Between a drone's motor and the round pod on its arm there is a plate, and it's yours. Datum: the rotor axis on the pod's top face.

From below come three M2.5 screws, on a 14.3 mm radius at 0, 120 and 240°, each inside a metal sleeve that presses on your underside. The pod is 36.6 mm across there, and a rib over the arm tube passes 1.75 mm under the plate.

On top sits the motor's 26 mm foot, with M3 threads at (±8, 0) and (0, ±9.5), to be screwed from below. Its four 6 mm openings, on a 9.3 mm radius at 45° to those axes, need to stay open for leads and air. The shaft ends 2.4 mm below the foot and carries a spinning 7 mm clip.

Loads are 12.3 N of thrust and 0.33 N·m of torque. The crew undoes the three screws to change a motor. 1,800 a year.

Two screw patterns meet in this plate, one from the pod and one to the motor, and nothing may stand out below, where the rib is only 1.75 mm away. The M3 holes are therefore countersunk to 6.8 mm, which keeps the heads flush.

It is a 6061-T6 disc, turned to 39 mm across and 3 mm thick, then milled. That thickness gives the M2.5 threads more than six turns in metal, so no loose nuts fall out during a motor change. Torque is light: 0.33 N·m over three screws at 14.3 mm is 8 N each.

A 7.6 mm centre hole leaves 0.3 mm round the spinning clip. The four 6 mm holes repeat the foot's openings. Three curved slots, 3.4 mm wide, lie between the pod screws and just outside the foot. They save mass and open the pod to the air. Rim edges are broken by 0.4 mm.

CAD program (build123d, mm):

```python
"""Motor plate."""

from math import cos, radians, sin
from build123d import *

CLEAR = {2.5: 2.7, 3: 3.2}
BREAK = 0.4
POD_SCREW_R = 14.3
POD_SCREWS = [(POD_SCREW_R * cos(radians(a)), POD_SCREW_R * sin(radians(a))) for a in (0, 120, 240)]
MOUNT_D, MOUNT_T, MOUNT_BORE, SINK_D = 39, 3, 7.6, 6.8
MOUNT_SLOT_R, MOUNT_SLOT_W, MOUNT_SLOT_ARC = 15.4, 3.4, 80
FOOT_HOLES = [(8, 0), (0, 9.5), (-8, 0), (0, -9.5)]  # M3 motor foot, 16 x 19
FOOT_VENT_D = 6
FOOT_VENT_R = 9.3
FOOT_VENTS = [(FOOT_VENT_R * cos(radians(a)), FOOT_VENT_R * sin(radians(a))) for a in range(45, 360, 90)]  # the leads pass the first
UP = (Align.CENTER, Align.CENTER, Align.MIN)


def mount_slots():
    with BuildSketch() as slots:
        with BuildLine(mode=Mode.PRIVATE) as middle:
            CenterArc((0, 0), MOUNT_SLOT_R, -MOUNT_SLOT_ARC / 2, MOUNT_SLOT_ARC)
        with PolarLocations(0, len(POD_SCREWS), 180):
            SlotArc(middle.edge(), MOUNT_SLOT_W)
    return slots.sketch


with BuildPart() as plate:
    Cylinder(MOUNT_D / 2, MOUNT_T, align=UP)
    chamfer(plate.edges().filter_by(GeomType.CIRCLE), BREAK)
    Hole(MOUNT_BORE / 2)
    with Locations(*FOOT_VENTS):
        Hole(FOOT_VENT_D / 2)
    extrude(mount_slots(), MOUNT_T, dir=(0, 0, 1), mode=Mode.SUBTRACT)
    with Locations(*POD_SCREWS):
        Hole(2.5 / 2)
    with Locations(*[Pos(x, y) * Rot(180, 0, 0) for x, y in FOOT_HOLES]):
        CounterSinkHole(CLEAR[3] / 2, SINK_D / 2, counter_sink_angle=90)

result = plate.part
```
